A rotary solenoid throws a steering fork from side to side. Design the arm between them.

Take the solenoid's face as datum. Its shaft is 8 mm thick and ends 13 mm out; from 5 mm on it has a flat, 3.5 mm from the axis, which faces down in mid-swing. It can swing 35° to each side of upright, but the fork meets its own stops at 30°. It gives 0.9 N m in short pulses. The fork must travel 60 mm in all, in a straight line. It has an upright slot 10.1 mm wide and its near face is 14 mm out. A cam follower runs in the slot: 10 mm roller, M3 stud 9 mm long, of which the first 4 mm are plain.

The solenoid's mounting plate fills the first 4 mm, up to 27 mm above the shaft. The arm works at every junction, for years, and can't be reached easily. Please plan for 600 a year.

The length follows from the swing: 30 mm to each side at 30° takes 30 / sin 30° = 60 mm from shaft to follower. The fork then gets 0.9 / 0.06 = 15 N.

Ten millimetres are free between plate and fork. The lever is 6 mm thick and sits 6 to 12 mm out. Round the follower, above the plate's edge, an 8 mm boss adds 3 mm on the back, so the whole 9 mm stud finds a hold: first a reamed seat, then the thread.

At the shaft the lever is 18 mm wide. That leaves 5 mm beside the 8 mm bore, just right for an M3 × 5 set screw on the flat.

Stress is only about 3 MPa, so a slot 7 mm wide lightens the middle. I still mill it from 303 stainless, as its small threads take a reversing knock at every throw. So that they don't work loose, set screw and stud go in with medium thread locker.

CAD program (build123d, mm):

```python
"""Steering lever. The shaft's axis is z, and x points to the follower; z = 0 is the lever's back, 6 mm out from the solenoid's face."""

from functools import cache
from build123d import *

X, Y, Z = Vector(1, 0, 0), Vector(0, 1, 0), Vector(0, 0, 1)
CUT = Mode.SUBTRACT
LEVER_L = 60
CAM_FOLLOWERS = {16: (11, 6, 16, 8), 12: (8, 4, 11, 5), 10: (7, 3, 9, 4)}  # CF 6, CF 4 and CF 3: width, stud d and length, and the plain part of it


def on(at, z=Z, x=None):
    """The place at a point whose own z and x point the given ways."""
    return Location(Plane(origin=at, x_dir=x if x is not None else (Y if abs(z.X) > 0.9 else X - z * z.X), z_dir=z))


def boss(d, z, at=((0, 0, 0),), way=Z, mode=Mode.ADD):
    """Round bosses from z[0] to z[1] along the way, at points or places."""
    with Locations(*[(p if isinstance(p, Location) else on(p, way)) * Pos(0, 0, sum(z) / 2) for p in at]):
        Cylinder(d / 2, abs(z[1] - z[0]), mode=mode)


def bore(d, z, at=((0, 0, 0),), way=Z):
    boss(d, z, at, way, CUT)


def slot(a, b, width, z, mode=Mode.ADD):
    """A bar or slot with round ends about the points a and b."""
    with BuildSketch(Plane.XY.offset(z[0]), mode=Mode.PRIVATE) as sketch:
        SlotCenterPoint(((a[0] + b[0]) / 2, (a[1] + b[1]) / 2), b, width)
    extrude(sketch.sketch, z[1] - z[0], dir=Z, mode=mode)


LEVER_PIN = Pos(LEVER_L, 0, 6)


def crank_pin_boss(place):
    """It takes the whole stud of a small cam follower: a reamed seat, then the thread."""
    _, d, reach, _ = CAM_FOLLOWERS[10]
    boss(8, (-reach, 0), [place])
    bore(d, (-reach, 0), [place])


@cache
def make_steering_lever():
    with BuildPart() as p:
        slot((0, 0), (LEVER_L, 0), 18, (0, 6))
        bore(8, (0, 6))
        bore(3, (0, 9), [(0, 0, 3)], -X)
        crank_pin_boss(LEVER_PIN)
        slot((24, 0), (42, 0), 7, (0, 6), CUT)
    return p.part


result = make_steering_lever()
```
